- The left brow of a toy dinosaur's head. It joins snout, cheek and eye.
- Datum: the front snout pin; x runs back, y up, and widths count from the head's middle plane.
- Snout: two hexagonal pin ends at x = 0 and 9, shoulders at width 13, pointing outward.
- Cheek, upper pin: x = 24, shoulder at width 17, pointing inward.
- Eye: a hexagonal peg at x = 33.5, shoulder at width 17, pointing inward.
- Cheek, rear pin: x = 55, y = −19.8, shoulder at width 19.5, pointing inward.
- All hexagons are 3.8 mm long and 4.16 mm over their corners.
- Load: 2 N up or down at the nose pin, 22.5 mm ahead of the datum.
- Pressed together and pulled apart by children. 60,000 a year.

Shoulders at 13 and 17 mm set a flat bar 4 mm thick. It is 7 mm wide, runs level over the first four pins, then bends down by 58° to the rear one. There a boss rises 2.5 mm to meet the shoulder at 19.5 mm, so the bar itself can stay flat.

The worst section is at the upper cheek pin: 2 × (22.5 + 24) = 93 N mm. Across the hole, I = 4 × (7³ − 4³)/12 = 93 mm⁴, so the stress is 93 × 3.5/93 = 3.5 MPa. Moulded ABS bears that many times over, and its slight give suits hexagons that bite into round 4 mm holes.

The inner face is cored out 2.4 mm deep between a 1.2 mm rim and a boss round each hole, which keeps the walls even. Another hole sits at the bend, and a peg on the rear edge. The mould parts at mid-thickness.

The model, in FreeCAD:

```python
"""Left top bar.

The origin is the head's hinge, so the front snout pin lies at (-38.5, 21.5); x runs back and y up.
z points outward from the bar's mid-thickness, which lies 15 from the head's middle plane.
"""

import math

import FreeCAD as App
import Part
from FreeCAD import Vector

HOLE, R, T = 4, 3.5, 4  # hole, half width and thickness of a bar
GAP = 0.5
DRAFT = 1.5
EDGE = 0.4
LEAD_IN = 0.25
RIM, POCKET = 1.2, 2.4  # wall and depth where a bar is cored out from its inner face
PEG_LAND = 2.9  # length of a peg's parallel part
W_CHEEK = 20
W_TOP_BAR = 13
BROW = 21.5  # height of the top bars
SNOUT_PINS, CHEEK_TOP, EYE_HOLE, TOP_BEND, CHEEK_REAR = [(-38.5, BROW), (-29.5, BROW)], (-14.5, BROW), (-5, BROW), (4, BROW), (16.5, 1.7)


def polar(length, angle, start=(0, 0)):
    return start[0] + length * math.cos(math.radians(angle)), start[1] + length * math.sin(math.radians(angle))


def heading(a, b):
    return math.degrees(math.atan2(b[1] - a[1], b[0] - a[0]))


def outline(corners, inset, z):
    """A wire at z, inset from the rounds (x, y, radius), anticlockwise; a negative radius is hollow."""
    rounds = [((x, y), radius - inset) for x, y, radius in corners]
    pairs = list(zip(rounds, rounds[1:] + rounds[:1]))
    normals = [heading(a, b) - math.degrees(math.acos((ra - rb) / math.dist(a, b))) for (a, ra), (b, rb) in pairs]
    edges = []
    for k, ((a, ra), (b, rb)) in enumerate(pairs):
        before, after = normals[k - 1], normals[k]
        turn = (after - before) % 360 if ra > 0 else -((before - after) % 360)
        arc = [Vector(*polar(ra, before + turn * f, a), z) for f in (0, 0.5, 1)]
        edges.append(Part.Arc(*arc).toShape())
        edges.append(Part.LineSegment(arc[2], Vector(*polar(rb, after, b), z)).toShape())
    return Part.Wire(edges)


def plate(corners, thickness=T, edge=EDGE):
    """A bar that is drafted both ways from its middle, with broken edges."""
    draft = math.radians(DRAFT)
    top = thickness / 2
    shoulder = top - edge * math.cos(draft)
    rim, side = top * math.tan(draft) + edge, shoulder * math.tan(draft)
    # a hair of inset in the middle keeps an arc at the sharp inner corner
    levels = [(-top, rim), (-shoulder, side), (0, 0.001), (shoulder, side), (top, rim)]
    return Part.makeLoft([outline(corners, inset, z) for z, inset in levels], True, True)


def pockets(corners, bosses, z=-T / 2, depth=POCKET):
    """What is cored out of a plate: all but its rim and a boss round each of these points."""
    core = Part.Face(outline(corners, RIM, z)).extrude(Vector(0, 0, depth))
    return core.cut([Part.makeCylinder(HOLE / 2 + LEAD_IN + RIM, depth + 2, Vector(x, y, z - 1)) for x, y in bosses])


def shelled(corners, bosses):
    """A bar that is cored out from its inner face."""
    return plate(corners).cut(pockets(corners, bosses))


def turned(profile, at, way=(0, 0, 1)):
    """A solid of revolution from (radius, height) points, standing at a point and pointing one way."""
    points = [(0, profile[0][1]), *profile, (0, profile[-1][1]), (0, profile[0][1])]
    face = Part.Face(Part.makePolygon([Vector(r, 0, h) for r, h in points]))
    solid = face.revolve(Vector(0, 0, 0), Vector(0, 0, 1), 360)
    solid.Placement = App.Placement(Vector(*at, 0), App.Rotation(Vector(0, 0, 1), Vector(*way)))
    return solid


def boss(at, d, root, tip):
    """A drafted round boss of diameter d at its root."""
    return turned([(d / 2, root), (d / 2 - abs(tip - root) * math.tan(math.radians(0.8)), tip)], at)


def peg(at, way, d, length, sunk=0.6):
    """A peg with a lead-in, which starts a little inside the face that it stands on."""
    return turned([(d / 2, -sunk), (d / 2, min(length - LEAD_IN, PEG_LAND)), (d / 2 - LEAD_IN, length)], at, way)


def holes(points, z0=-T / 2, z1=T / 2, d=HOLE):
    """Through holes with a lead-in at both mouths."""
    r = d / 2
    return [turned([(r + LEAD_IN, z0 - 0.01), (r, z0 + LEAD_IN), (r, z1 - LEAD_IN), (r + LEAD_IN, z1 + 0.01)], p) for p in points]


def make_left_top_bar():
    fall = heading(TOP_BEND, CHEEK_REAR)
    inner_corner = polar(R / math.cos(math.radians(fall / 2)), fall / 2 - 90, TOP_BEND)
    pad, row = W_CHEEK - GAP - W_TOP_BAR - T / 2, [*SNOUT_PINS, CHEEK_TOP, EYE_HOLE, TOP_BEND]
    bar = shelled([(*SNOUT_PINS[0], R), (*inner_corner, 0), (*CHEEK_REAR, R), (*TOP_BEND, R)], [*row, CHEEK_REAR])
    bar = bar.fuse(peg(polar(R, fall + 90, polar(-6, fall, CHEEK_REAR)), (*polar(1, fall + 90), 0), 3.6, 4.5))
    bar = bar.cut(holes(row))
    bar = bar.fuse(boss(CHEEK_REAR, 6.1, 0, pad)).removeSplitter()
    bar = bar.cut(turned([(2.04, -T / 2 - 0.01), (2, 0), (2, pad - LEAD_IN), (2 + LEAD_IN, pad + 0.01)], CHEEK_REAR))
    return bar.removeSplitter()


result = make_left_top_bar()
Part.show(result)
```
